The front bearing of a servo motor, a 608 with a 22 mm outer ring, must stay on its seat when the shaft is pushed inward with 49 N. This part holds that outer ring from behind. Measured from the bearing's rear face, the housing round it lies 0.25 mm further forward, and the potted winding begins 2.35 mm behind, with room for a part up to 35.8 mm across. Three M2 screws come through the housing from the far side, on a 31 mm circle, and nobody can reach behind to hold a nut. The bearing's inner ring, 12.5 mm across, and a shaft collar of 11.5 mm turn in the middle. 20,000 a year.

With no access from behind, the part has to be its own nut. A flat ring of DC01 steel, 1.9 mm thick, gives an M2 screw nearly five turns of thread and stays 0.45 mm clear of the winding. Aluminium of that thickness would hold so fine a thread less well.

It is blanked from sheet, then drilled and tapped. Being flat and the same on both faces, it can't be fitted the wrong way up.

The 18 mm bore laps 2 mm over the bearing's outer ring and clears the turning inner ring by 2.75 mm. The outside is 35 mm, which leaves 1 mm of steel beyond each thread. That is enough for a share of the push of 16 N a screw.

Because the bearing stands proud by 0.25 mm, the ring bears on it alone, and the screws' pull goes into the clamp.

The part in build123d (millimetres):

```python
"""Bearing retainer."""

from math import cos, radians, sin
from build123d import *

RETAINER_CIRCLE, RETAINER_ANGLE = 31, 90
RETAINER_D = 35
RETAINER_BORE = 18
RETAINER_T = 1.9


def polar(radius, angle):
    return radius * cos(radians(angle)), radius * sin(radians(angle))


RETAINER_HOLES = [polar(RETAINER_CIRCLE / 2, RETAINER_ANGLE + 120 * k) for k in range(3)]

with BuildPart() as retainer:
    with BuildSketch():
        Circle(RETAINER_D / 2)
        Circle(RETAINER_BORE / 2, mode=Mode.SUBTRACT)
    extrude(amount=RETAINER_T)
    with Locations(*RETAINER_HOLES):
        Hole(1)  # M2

result = retainer.part
```
